Design the left arm of a toy astronaut, about 40 mm tall as it sits, that holds a small tablet in front of it.

Measured from the shoulder axis at the torso's middle plane:
- The torso's side is 6.3 mm out. A 3.2 mm hole runs through it to a hollow that starts 4.9 mm out.
- The torso closes round the arm from front and back, so nothing need be forced through the hole. Ribs in the hole leave 2.8 mm clear.
- The arm turns all the way round by hand and stays where it is left.
- Tablet: 1.8 mm thick at its edge, under 1 g. It slides in from above and its lug rests on the hand; the gripped strip is 4.6 mm high and reaches 4 mm in from the edge.
- The hand belongs about 12 mm out, 15 mm forward and 6 mm down.

Yearly need: 60,000.

Since the torso closes round the pivot, the arm can have a full head that never has to spring: 4.2 mm across, on a 3.0 mm neck. The neck has 0.2 mm of play in its hole, and the torso's ribs bite it by 0.1 mm each, so the arm stays as set.

The arm is one injection moulding in ABS, which is stiff enough for the hand's grip at this size. Rounded sections sweep from the shoulder outward, down and forward to the hand, with a raised pad over the shoulder.

The hand is a short cylinder, 5.6 mm across and 4.6 mm high, with a 3 mm bore. A slot of 1.6 mm opens it on one side, turned 26 degrees so that the tablet slants back toward the chest. The 1.8 mm tablet spreads the slot by 0.2 mm, and the bore leaves jaws 1.3 mm thick that can give that much.

The part in build123d (millimetres):

```python
"""Left arm."""

from math import copysign, cos, pi, sin, sqrt
from build123d import *

WALL = 1.2
DRAFT = 1
PIVOT_PLAY = 0.2
CRUSH = 0.1
COLLAR_Z = 22.3
TORSO_HALF = 6.3
TORSO_ROOM = (4.6, 5, COLLAR_Z - WALL)
LIMB_PIN = 3.2
LIMB_HEAD = 4.2
ARM = [(-2.9, 8.5, -0.2, 0.6, 0.9), (-2.2, 8.5, -0.3, 1.4, 2.1), (-1, 8.6, -0.5, 1.9, 3), (0.8, 8.9, -1.2, 2.2, 3.7), (2.8, 9.7, -2.8, 2.25, 3.9),
       (4.8, 10.6, -4.7, 2.25, 3.3), (6.8, 11.4, -5.8, 2.15, 2.4), (9.2, 12, -6, 2, 2.1), (12.4, 12.3, -6, 1.5, 1.7)]
SHOULDER_PAD = [(-1.4, 9.4, -0.5, 0.7, 0.9), (-0.4, 9.5, -0.7, 1.35, 2.2), (1, 9.8, -1.3, 1.65, 3), (2.8, 10.5, -2.8, 1.7, 3.1),
                (4.4, 11.2, -4.3, 1.65, 2.6), (5.6, 11.4, -5.2, 0.9, 1.2)]
HAND_AT, HAND_D, HAND_H, HAND_BORE, HAND_TURN = (12.1, 14.6, -6), 5.6, 4.6, 3, 26
TABLET = (14.5, 13.8, 1.8)


def level(z):
    """Level plane: x and y."""
    return Plane.XY.offset(z)


def across(y):
    """Plane across the astronaut: x and z, its normal to the rear."""
    return Plane.XZ.offset(-y)


def outline(plane, points, radius=0):
    clockwise = sum(a[0] * b[1] - a[1] * b[0] for a, b in zip(points, [*points[1:], points[0]])) < 0
    with BuildSketch(plane) as sketch:
        Polygon(*(points[::-1] if clockwise else points), align=None)
        if radius:
            fillet(sketch.vertices(), radius)
    return sketch.sketch


def slab(plane, u0, u1, v0, v1, radius=0):
    return outline(plane, [(u0, v0), (u1, v0), (u1, v1), (u0, v1)], radius)


def discs(plane, centres, diameter):
    with BuildSketch(plane) as sketch:
        with Locations(*centres):
            Circle(diameter / 2)
    return sketch.sketch


def disc(plane, u, v, diameter):
    return discs(plane, [(u, v)], diameter)


def oval(plane, u, v, half_u, half_v, fullness=2):
    """An ellipse, or with more fullness a squarer section."""
    swell = lambda t: copysign(abs(t) ** (2 / fullness), t)
    points = [(u + half_u * swell(sin(k * pi / 8)), v + half_v * swell(cos(k * pi / 8)), 0) for k in range(16)]
    with BuildSketch(plane) as sketch:
        add(Face(Wire([Edge.make_spline(points, periodic=True, parameters=list(range(17)))])))
    return sketch.sketch


def flowing(plane_at, rows, fullness=2, count=15):
    """Oval sections at even steps, on curves through rows of (station, u, v, half_u, half_v) that never overshoot them."""
    steps = [sqrt((b[0] - a[0]) ** 2 + max(abs(q - p) for p, q in zip(a[3:], b[3:])) ** 2) for a, b in zip(rows, rows[1:])]
    rates = [[(q - p) / h for p, q in zip(a, b)] for a, b, h in zip(rows, rows[1:], steps)]
    slopes = [rates[0], *([2 * p * q / (p + q) if p * q > 0 else 0 for p, q in zip(a, b)] for a, b in zip(rates, rates[1:])), rates[-1]]
    sections = []
    for i in range(count):
        run, k = i * sum(steps) / (count - 1), 0
        while k < len(steps) - 1 and run > steps[k]:
            run, k = run - steps[k], k + 1
        t, h = run / steps[k], steps[k]
        station, *row = [(1 + 2 * t) * (1 - t) ** 2 * a + t * (1 - t) ** 2 * h * p + t * t * (3 - 2 * t) * b + t * t * (t - 1) * h * q
                         for a, b, p, q in zip(rows[k], rows[k + 1], slopes[k], slopes[k + 1])]
        sections.append(oval(plane_at(station), *row, fullness))
    return sections


def headed_pin(start, neck_end, neck_start, pin, head, collar, collar_end, slope=0):
    """Section of a limb's pivot along x: head, neck and collar. With a slope the head is a bead that cams out."""
    r = (pin - PIVOT_PLAY) / 2
    return [(start, 0), (start, head / 2 - slope), *([(start + slope, head / 2)] if slope else []), (neck_end - slope, head / 2), (neck_end, r),
            (neck_start, r), (neck_start, collar / 2), (collar_end, collar / 2), (collar_end, 0)]


def make_right_arm():
    x, y, z = HAND_AT
    with BuildPart() as arm:
        loft(flowing(across, ARM))
        loft(flowing(across, SHOULDER_PAD, count=9))
        revolve(outline(Plane.XY, headed_pin(TORSO_ROOM[0] - 0.8, TORSO_ROOM[0] + 0.2, TORSO_HALF + 0.1, LIMB_PIN, LIMB_HEAD, 3.8, ARM[2][1])), Axis.X)
        extrude(disc(level(z), x, y, HAND_D), HAND_H / 2, both=True, taper=2 * DRAFT)
        extrude(disc(level(z), x, y, HAND_BORE), HAND_H / 2, both=True, mode=Mode.SUBTRACT)
        grip = level(z).shift_origin((x, y, z)).rotated((0, 0, 180 + HAND_TURN))
        extrude(slab(grip, 0, HAND_D, CRUSH - TABLET[2] / 2, TABLET[2] / 2 - CRUSH), HAND_H / 2, both=True, mode=Mode.SUBTRACT)
    return arm.part


with BuildPart() as arm:
    add(mirror(make_right_arm(), Plane.YZ, mode=Mode.PRIVATE))

result = arm.part
```
